A microswitch cuts the power when the guard of a bench machine comes off. We need its bracket, 1,000 a year.

Datum: front plate's outer face, middle plane, base's top. A peg on the guard comes through the plate and ends 12 mm behind the face, 44 mm from the middle and 26 mm up. It presses the switch's plunger rearward. With the guard home the plunger must be in by 1.8 mm, whatever the tolerances of plate, peg and switch add up to.

The switch, with a 0.5 mm insulating film, needs an upright face 49.65 mm from the middle. Its M3 screws lie 15.8 mm back at 43.4 mm up, and 26.1 mm back at 21.2 mm up. The base has M4 threads 41 and 53 mm back, 40.15 mm from the middle.

Space ends at the plate's rear face, 10 mm back, at the cover, 59 mm from the middle, and at the motor, which is already in place when the switch is set. It is 90 mm across, with its axis in the middle plane, 74 mm up. The plunger's force is estimated at 2 N. Dry, dusty interior.

An upright face and a foot make an angle: 2 mm DC01 sheet, laser-cut, bent once and zinc-plated.

The upright is 19 mm wide and 48 mm high where the switch sits, with two 3.4 mm holes for its screws. The plunger pushes along the plane of the sheet, where it is stiffest.

The foot is 48 mm long, because the base's threads lie behind the switch, where an angled hex key reaches the screws under the motor's flank, about 54 mm up. Along this tail the upright continues as a rail, 24 mm high falling to 12. Without it, a flat strip alone would join the switch to its screws.

Both foot holes are slots, 4.5 mm wide, with 2 mm of adjustment along the plunger's travel. The guard is put on, the bracket slid until the plunger is in by 1.8 mm, and the screws tightened. In the middle of the slots the bracket stands 1.45 mm behind the front plate, so it can use the full 1 mm forward.

CAD program (build123d, mm):

```python
"""Switch bracket. Origin on the base, under the middle of the face that takes the microswitch."""

from build123d import *

AXIS_Z = 95
CLEAR = {3: 3.4, 4: 4.5, 5: 5.5}
FOOT_H = 12
BASE_T = 9
BASE_TOP = FOOT_H + BASE_T
AXIS_H = AXIS_Z - BASE_TOP
SHEET_T, SHEET_BEND = 2, 2
PEG_H = -48
MICRO_HOLES = ((-11.1, 5.15), (11.1, -5.15))
MICRO_PLUNGER = 6.3
MICRO_H_ABOVE_BASE = AXIS_H + PEG_H + MICRO_PLUNGER
BRACKET_W, BRACKET_H, BRACKET_L, BRACKET_FOOT, BRACKET_RAIL = 19, 48, 48, 16, 12
BRACKET_HOLES = ((-20, -9.5), (-32, -9.5))
BRACKET_SLOT = 2  # with the guard on, the bracket is slid until the plunger is in by 1.8


def angle_section(along_x, along_y):
    """A bent angle with its outer corner at the origin."""
    with BuildSketch(mode=Mode.PRIVATE) as section:
        Polygon((0, 0), (along_x, 0), (along_x, SHEET_T), (SHEET_T, SHEET_T), (SHEET_T, along_y), (0, along_y), align=None)
        fillet(section.vertices().sort_by_distance((SHEET_T, SHEET_T, 0))[0], SHEET_BEND)
        fillet(section.vertices().sort_by_distance((0, 0, 0))[0], SHEET_BEND + SHEET_T)
    return section.sketch


with BuildPart() as bracket:
    front = Plane((BRACKET_W / 2, SHEET_T, 0), x_dir=(0, -1, 0), z_dir=(-1, 0, 0))
    extrude(front * angle_section(BRACKET_FOOT + SHEET_T, BRACKET_H), amount=BRACKET_L)
    tail = BRACKET_W / 2 - BRACKET_L
    with BuildSketch(Plane.XZ):
        Polygon((tail, BRACKET_RAIL), (-BRACKET_W / 2, 2 * BRACKET_RAIL), (-BRACKET_W / 2, BRACKET_H), (tail, BRACKET_H), align=None)
    extrude(amount=-SHEET_T, mode=Mode.SUBTRACT)
    with BuildSketch(Plane.XZ):
        with Locations(*[(across, MICRO_H_ABOVE_BASE - along) for along, across in MICRO_HOLES]):
            Circle(CLEAR[3] / 2)
    extrude(amount=-SHEET_T, mode=Mode.SUBTRACT)
    with BuildSketch():
        with Locations(*BRACKET_HOLES):
            SlotCenterToCenter(BRACKET_SLOT, CLEAR[4])
    extrude(amount=SHEET_T, mode=Mode.SUBTRACT)

result = bracket.part
```
